A weight of at least 30 g, low in a ball-shaped robot, that helps to roll it upright. It sits in a moulded pocket on top of a small circuit board. Origin: the robot's centre line, at the board's upper face; z up, mm.
- Pocket: x ±11.85, y ±10.75 at the board, slightly wider above. The corners at (+x, +y) and (-x, -y) are cut off by about 6.
- Above: a lithium cell at z 14.1, which it must not touch.
- Solder pins stand 0.5 out of the board near (±3.3, 0.7) and (±3.3, 8.9).
- Four wires, 1 thick, rise from the board at x -3.5 ±0.9, y -7.4 ±0.9.
- Two M2 screws come up through the board at (9.1, -5.5) and (-9.1, 5.5), and stand 3.7 out of it. They hold board and weight together.
- 100,000 a year; damp air at times.

The pocket is small, so the weight has to fill it with something dense and cheap. Sintered steel takes this odd outline straight from the die. The body follows the pocket with about 0.3 mm to spare, and one corner is notched for the wires. At some 5 cm³ and 6.9 g/cm³ it weighs 34.5 g.

It stands on two feet at the screws, 4.8 mm wide and 1.8 mm high, each round on its inner side. They lift the body 1.3 mm clear of the solder pins, which it would otherwise short. The top ends at 13.7 mm, 0.4 mm under the cell.

All walls are upright, so it is pressed in one stroke, each foot on its own punch. Each foot runs out to the body's side, at x ±11.55, in its full width of 4.8 mm. A fully round foot would end 0.05 mm inside that side, and the punch for the body would be only that thick there. The M2 threads are tapped afterwards, 5.5 mm deep in holes of 7 mm, which leaves the screws room at their tips. Blackening alone would hardly keep off rust, and a hot salt bath would leave salts in the pores. So it is blackened in steam, which closes the pores at its surface, and then waxed.

The part in build123d (millimetres):

```python
"""Keel weight."""

import math
from build123d import *

RIB = 1.3  # the pocket's wall
PILOT_D = 1.6
KEEL_X = 13.3
KEEL_Y = 12.2
KEEL_CORNER = 7
KEEL_SCREWS = [(9.1, -5.5), (-9.1, 5.5)]
WEIGHT_INSET = RIB + 0.45  # leaves 0.3 to the pocket's wall at the board
WEIGHT_H = 13.7
WEIGHT_FOOT_H = 1.8
WEIGHT_FOOT_D = 4.8
WEIGHT_THREAD = 5.5
WEIGHT_DRILLED = 7
DOCK_LEAD = (-3.5, -7.4)


def oblong(x0, x1, y0, y1, corner=0):
    with BuildSketch() as outline:
        with Locations(((x0 + x1) / 2, (y0 + y1) / 2)):
            Rectangle(abs(x1 - x0), abs(y1 - y0))
        if corner:
            fillet(outline.vertices(), corner)
    return outline.sketch


def rounds(places, d):
    with BuildSketch() as outline:
        with Locations(*places):
            Circle(d / 2)
    return outline.sketch


def straight(outline, start, end, plane=Plane.XY, mode=Mode.ADD):
    """An outline drawn from one height to another without draft."""
    return extrude([plane.offset(start).location * face for face in outline.faces()], amount=abs(end - start), dir=plane.z_dir * (end - start), mode=mode)


def keel(inset=0.0):
    """The outside of the pocket's walls seen from above, drawn in by the inset; two corners are cut off."""
    x, y, c = KEEL_X - inset, KEEL_Y - inset, KEEL_CORNER - inset * (2 - math.sqrt(2))
    with BuildSketch() as outline:
        Polygon((x, -y), (x, y - c), (x - c, y), (-x, y), (-x, c - y), (c - x, -y), align=None)
        fillet(outline.vertices(), max(2.5 - inset, 1))
    return outline.sketch


def weight_outline():
    x, y = DOCK_LEAD
    with BuildSketch() as outline:
        add(keel(WEIGHT_INSET))
        add(oblong(-KEEL_X, x + 1.8, -KEEL_Y, y + 1.6), mode=Mode.SUBTRACT)  # way for the four wires
        fillet(outline.vertices().filter_by(lambda v: v.X < x + 1.9 and v.Y < y + 1.7), 1)
    return outline.sketch


def foot_outline():
    """The feet, round at the screws; they run out to the body's sides, so that no thin edge is left on its punch."""
    side, half = KEEL_X - WEIGHT_INSET, WEIGHT_FOOT_D / 2
    with BuildSketch() as outline:
        add(rounds(KEEL_SCREWS, WEIGHT_FOOT_D))
        for x, y in KEEL_SCREWS:
            add(oblong(x, math.copysign(side, x), y - half, y + half))
    return outline.sketch


with BuildPart() as weight:
    straight(weight_outline(), WEIGHT_FOOT_H, WEIGHT_H)
    straight(foot_outline(), 0, WEIGHT_FOOT_H)
    straight(rounds(KEEL_SCREWS, 2), 0, WEIGHT_THREAD, mode=Mode.SUBTRACT)  # M2
    straight(rounds(KEEL_SCREWS, PILOT_D), 0, WEIGHT_DRILLED, mode=Mode.SUBTRACT)

result = weight.part
```
